The head of a small robot turns 92° to each side on this part, which joins it to the body. Heights count from the top of the body's neck. A tube with a 25.4 mm bore runs from −0.5 down to −38, and a thrust washer of 32 mm, its top at +0.5, takes the head's weight. Below the tube a gear is held by three 2.2 mm screws on a 9.5 mm radius, one in front and the others 120° to each side; its pocket has a floor at −40.5 and a flat 10.65 mm behind the axis. The head offers a socket 30.6 × 28.6 mm up to +7.5 and another 18.6 × 25.6 mm up to +21, with two 2.9 mm screws from behind at +17.5, 12 mm apart. A 3.4 mm lead with a plug 9 mm across must pass down the axis and be tied at the top. People lift the 1.1 kg robot by its head, which can bend the neck with 1.3 N m. Twenty a year.

Everything here lies on one axis, so one piece can be bearing, collar and stem. I print it upright in black PA12 powder, which keeps the spigot round.

The 25 mm spigot has 0.2 mm of play a side. It bears on a 12 mm land at each end and is waisted to 24 mm between them, so only the ends need to run true. Over the tube's 37.5 mm, 1.3 N m becomes a pair of 35 N forces.

Its lower end has a flat 10.5 mm from the axis, which clocks the gear and shares its torque with the screws. Three 1.7 mm pilot holes lie midway in the wall round the 12 mm bore. The bore lets the plug through end first, and the lead only twists in it.

A 30 × 28 mm collar rests on the washer. Above it, the 18 × 25 mm stem keeps the head from turning and has pilot holes for its two screws. A small post on top takes the cable tie.

The part in FreeCAD (millimetres):

```python
"""Neck piece. The dark piece under the head: a hollow spigot that turns in the neck, a collar on the thrust washer and a stem for the head.

z = 0 is the floor, 143 mm below the top of the body's neck, and the robot looks toward -y.
"""

import math
import FreeCAD as App
import Part
from FreeCAD import Vector

SIDES = (1, -1)  # left, right
SMALL_PILOT = 1.7
LARGE_PILOT = 2.3  # 2.9 mm thread-forming screw
PLAY = 0.3  # between the bore's edge and the tie's post
LEAD_IN = 0.4
NECK_TOP = 143
WASHER_T = 1
WASHER_SEAT = 0.5
SPIGOT_D = 25
SPIGOT_LAND = 12
SPIGOT_WAIST = 24
END_FLOAT = 0.5
GUIDE_Z = 105
FLANGE_TOP = GUIDE_Z - END_FLOAT
SPIGOT_Z = FLANGE_TOP - 2
SPIGOT_FLAT = 10.5
GEAR_SCREW_R = 9.5
COLLAR_W, COLLAR_L, COLLAR_TOP, COLLAR_R = 30, 28, 150.5, 1.5
COLLAR_Z = NECK_TOP - WASHER_SEAT + WASHER_T
STEM_W, STEM_TOP, STEM_SCREW_X, STEM_SCREW_Z = 18, 164, 6, 160.5
CABLE_WAY_D = 12
TIE_POST = (7, 1.5, 6)


def rounded_block(width, length, bottom, top):
    """A block centred on the z axis, with its upright edges rounded."""
    block = Part.makeBox(width, length, top - bottom, Vector(-width / 2, -length / 2, bottom))
    upright = [e for e in block.Edges if abs(e.Vertexes[0].Z - e.Vertexes[-1].Z) > 1e-6]
    return block.makeFillet(COLLAR_R, upright)


def edges_at(shape, z):
    """The edges that lie flat at height z."""
    return [e for e in shape.Edges if all(abs(v.Z - z) < 1e-6 for v in e.Vertexes)]


GEAR_SCREWS = [(GEAR_SCREW_R * math.sin(math.radians(turn)), -GEAR_SCREW_R * math.cos(math.radians(turn))) for turn in (0, 120, 240)]

r, waist = SPIGOT_D / 2, SPIGOT_WAIST / 2
low, high = SPIGOT_Z + SPIGOT_LAND, COLLAR_Z - SPIGOT_LAND

collar = rounded_block(COLLAR_W, COLLAR_L, COLLAR_Z, COLLAR_TOP)

profile = [(0, SPIGOT_Z), (r, SPIGOT_Z), (r, low), (waist, low + 1), (waist, high - 1), (r, high), (r, COLLAR_Z), (0, COLLAR_Z), (0, SPIGOT_Z)]
outline = Part.makePolygon([Vector(x, 0, z) for x, z in profile])
spigot = Part.Face(outline).revolve(Vector(0, 0, 0), Vector(0, 0, 1), 360)
flat = Part.makeBox(SPIGOT_D, SPIGOT_D, GUIDE_Z - SPIGOT_Z, Vector(-SPIGOT_D / 2, SPIGOT_FLAT, SPIGOT_Z))
spigot = spigot.cut(flat)

stem = rounded_block(STEM_W, SPIGOT_D, COLLAR_TOP, STEM_TOP)

piece = collar.fuse(spigot).fuse(stem).removeSplitter()
piece = piece.makeChamfer(LEAD_IN, edges_at(piece, SPIGOT_Z) + edges_at(piece, STEM_TOP))

holes = [Part.makeCylinder(CABLE_WAY_D / 2, STEM_TOP - SPIGOT_Z, Vector(0, 0, SPIGOT_Z))]
for x, y in GEAR_SCREWS:
    holes.append(Part.makeCylinder(SMALL_PILOT / 2, 8, Vector(x, y, SPIGOT_Z)))
for side in SIDES:
    holes.append(Part.makeCylinder(LARGE_PILOT / 2, 7.5, Vector(side * STEM_SCREW_X, SPIGOT_D / 2, STEM_SCREW_Z), Vector(0, -1, 0)))
piece = piece.cut(holes)

post = Part.makeBox(*TIE_POST, Vector(-TIE_POST[0] / 2, -CABLE_WAY_D / 2 - PLAY - TIE_POST[1], STEM_TOP))
result = piece.fuse(post).removeSplitter()
Part.show(result)
```
